- Lid of a pool cleaner's 4 L filter basket. The full basket hangs from it when lifted out, and it comes off by hand for emptying.
- Datum: the basket's mouth, Z up; x across from the middle, y from the mouth's centre.
- Mouth: 236 x 133 mm outside, corner radii 28 mm at the rear and 10 mm ahead; walls 2 mm, with a rim standing out 2 mm. Toward the floor the rear wall leans in by 10°, the others by 0.7°.
- Under the front and rear rims, at x ±49, ribs stand out 1.8 mm past the mouth's outline at their lower ends, at Z -12.
- A bar handle is screwed on at x ±49, y 2.5, with its seats at Z 14.4; 2.9 mm screws from below.
- The machine's lid presses on the cover at Z 7.4, near both sides.
- Fine mesh, 200 x 108 mm, is welded underneath.
- Load: 40 N, brim-full. Pool water; 20,000 a year.

The pull has to get from two handle posts to the basket's rim without bowing a thin plate. Two cross ribs do that: they run through the posts, rise to almost 14 mm in the middle and end at four hooks, with 10 N on each.

Polypropylene lets the hooks bend often and welds to a mesh of the same plastic. A hook is 1.6 mm thick and about 12 mm long. To pass the rim it bends 1.4 mm, a strain of 1.5 x 1.6 x 1.4 / 12.2² = 2.3 %. Its barb then holds 1.2 mm under the basket's ribs.

The plate is 2.4 mm thick, with ten windows for the flow. A rim up to Z 7.4 stiffens it and meets the machine's lid. A skirt reaches 7 mm into the basket with 0.32 mm of play at its lower edge and keeps dirt in. Windows over the barbs let the mould form them without slides.

The part in FreeCAD (millimetres):

```python
"""Basket cover, drawn in its place in the machine: the basket's mouth is at z = 188, with its centre at y = -76.5. Its windows show through the machine's lid. A rim above and a skirt that enters the basket keep it stiff and tight; two cross ribs lead the handle's pull to four hooks."""

import math
import FreeCAD as App
import Part
from FreeCAD import Vector

SIDES = (1, -1)  # right, left
DRAFT, SHUT_OFF = 0.6, 3  # the second for edges along which a mould's steel shuts on steel
CLEAR = {2.9: 3.3, 3.5: 3.9, 4.2: 4.6}
BASKET_Z, BASKET_WALL = (22.5, 188), 2
BASKET_FOOT, BASKET_MOUTH = (116, -113.5, -12), (118, -143, -10)  # half width, rear, front


def lean(height, degrees=DRAFT):
    return abs(height) * math.tan(math.radians(degrees))


def rect(x0, x1, y0, y1, radius=0):
    return [(x0, y0, radius), (x1, y0, radius), (x1, y1, radius), (x0, y1, radius)]


def outline(points, z=0.0, inset=0.0):
    """A closed wire through corners (x, y, radius), drawn in by inset."""
    spots = [Vector(p[0], p[1], z) for p in points]
    hand = math.copysign(1, sum(a.x * b.y - a.y * b.x for a, b in zip(spots, spots[1:] + spots[:1])))
    ends, edges = [], []
    for k, p in enumerate(points):
        into = (spots[k] - spots[k - 1]).normalize()
        out = (spots[(k + 1) % len(spots)] - spots[k]).normalize()
        turn = hand * into.cross(out).z / (1 + into.dot(out))
        corner = spots[k] + Vector(-into.y - out.y, into.x + out.x, 0) * (hand * inset / (1 + into.dot(out)))
        radius = max(p[2] - inset * math.copysign(1, turn), 0.2) if p[2] else 0
        crest = corner + (out - into).normalize() * (radius * (math.hypot(1, turn) - 1))
        ends.append((corner - into * (radius * abs(turn)), crest, corner + out * (radius * abs(turn))))
    for a, b in zip(ends, ends[1:] + ends[:1]):
        if a[0] != a[2]:
            edges.append(Part.Arc(*a).toShape())
        edges.append(Part.LineSegment(a[2], b[0]).toShape())
    return Part.Wire(edges)


def drafted(points, z0, z1, draft=DRAFT, inset=0.0):
    """An outline at z0 that narrows toward z1."""
    if not draft:
        return Part.Face(outline(points, z0, inset)).extrude(Vector(0, 0, z1 - z0))
    return Part.makeLoft([outline(points, z0, inset), outline(points, z1, inset + lean(z1 - z0, draft))], True, True)


def across(points, x0, x1):
    """An outline of (y, z), drawn from x0 to x1."""
    corners = [Vector(x0, y, z) for y, z in points]
    return Part.Face(Part.makePolygon(corners + corners[:1])).extrude(Vector(x1 - x0, 0, 0))


def basket_plan(half, rear, front, radius):
    return [(-half, rear, radius), (half, rear, radius), (half, front, 10), (-half, front, 10)]


BASKET_RIM = basket_plan(*BASKET_MOUTH, 28)
BASKET_Y, HOOK_X, HOOK_WIDE, HOOK_LONG = -74, 49, 14, 12  # hooks, cross ribs and the handle's posts lie in line
HOOKS = [(side * HOOK_X, rim, way) for side in SIDES for rim, way in ((BASKET_MOUTH[1], -1), (BASKET_MOUTH[2], 1))]  # x, the rim's y, the way out
COVER_PLATE, COVER_RIM, COVER_POST, COVER_SKIRT = 2.4, 7.4, 14.4, 7  # heights from the basket's mouth


def handle_post(x, wall=0.0):
    """With wall, the room inside it for the screw's head."""
    radius, height = 13 / 2 - wall, COVER_POST - wall
    return Part.makeCone(radius, radius - lean(height, 1), height, Vector(x, BASKET_Y, BASKET_Z[1]))


def hook_lane(x, rim, way, out, z):
    """The way of the steel that forms a hook's barb, from the cover's underside up or down to z. The hook narrows with it."""
    return drafted(rect(x - HOOK_WIDE / 2, x + HOOK_WIDE / 2, rim - way * 0.2, rim + way * out), BASKET_Z[1], z, -DRAFT if z > BASKET_Z[1] else SHUT_OFF)


def window(x, y, wide, long, radius):
    return drafted(rect(x - wide / 2, x + wide / 2, y - long / 2, y + long / 2, radius), BASKET_Z[1], BASKET_Z[1] + COVER_PLATE, 0)


z, barb = BASKET_Z[1], BASKET_Z[1] - HOOK_LONG - 0.2
share = COVER_SKIRT / (z - BASKET_Z[0] - BASKET_WALL)
throat = basket_plan(*(mouth + (foot - mouth) * share for mouth, foot in zip((*BASKET_MOUTH, 28), (*BASKET_FOOT, 18))))
ridge = [(BASKET_MOUTH[1] + 1, z + 1), (BASKET_MOUTH[1] + 1, z + COVER_RIM - 0.4), (BASKET_Y - 15, z + COVER_POST - 0.5), (BASKET_Y + 15, z + COVER_POST - 0.5), (BASKET_MOUTH[2] - 1, z + COVER_RIM - 0.4), (BASKET_MOUTH[2] - 1, z + 1)]

cover = drafted(BASKET_RIM, z, z + COVER_PLATE, 0, -2)
cover = cover.fuse(drafted(BASKET_RIM, z + 1, z + COVER_RIM, DRAFT, 0.4).cut(drafted(BASKET_RIM, z + 1, z + COVER_RIM, -DRAFT, 2.3)))
cover = cover.fuse(drafted(throat, z, z - COVER_SKIRT, DRAFT, BASKET_WALL + 0.25).cut(drafted(throat, z, z - COVER_SKIRT, -DRAFT, BASKET_WALL + 2.1)))

windows = [window(k * HOOK_X, BASKET_Y + side * 69 / 2, HOOK_X - 6, 29, 6) for k in (-1.5, -0.5, 0.5, 1.5) for side in SIDES]
windows += [window(side * 173 / 2, BASKET_Y, 17, 28, 5) for side in SIDES]
cover = cover.cut(windows)

for side in SIDES:
    x = side * HOOK_X
    rib = across(ridge, x - 2, x + 2).common(drafted(rect(x - 1.2, x + 1.2, -150, 0), z + 1, z + COVER_POST))
    cover = cover.fuse(rib).fuse(handle_post(x))
    cover = cover.cut(handle_post(x, 2))
    cover = cover.cut(Part.makeCylinder(CLEAR[2.9] / 2, COVER_POST, Vector(x, BASKET_Y, z)))

for x, rim, way in HOOKS:
    hook = [(2.45, z), (4.05, z), (3.85, barb - 5), (2.6, barb - 5), (0.6, barb - 0.8), (0.6, barb), (2.25, barb)]
    cover = cover.fuse(drafted(rect(x - HOOK_WIDE / 2 - 2.8, x + HOOK_WIDE / 2 + 2.8, rim - way * 1.5, rim + way * 4.4), z, z + COVER_RIM))
    cover = cover.cut(hook_lane(x, rim, way, 2.45, z + COVER_RIM))
    cover = cover.fuse(across([(rim + way * out, h) for out, h in hook], x - 10, x + 10).common(hook_lane(x, rim, way, 6, barb - 5)))

result = cover.removeSplitter().Solids[0]
Part.show(result)
```
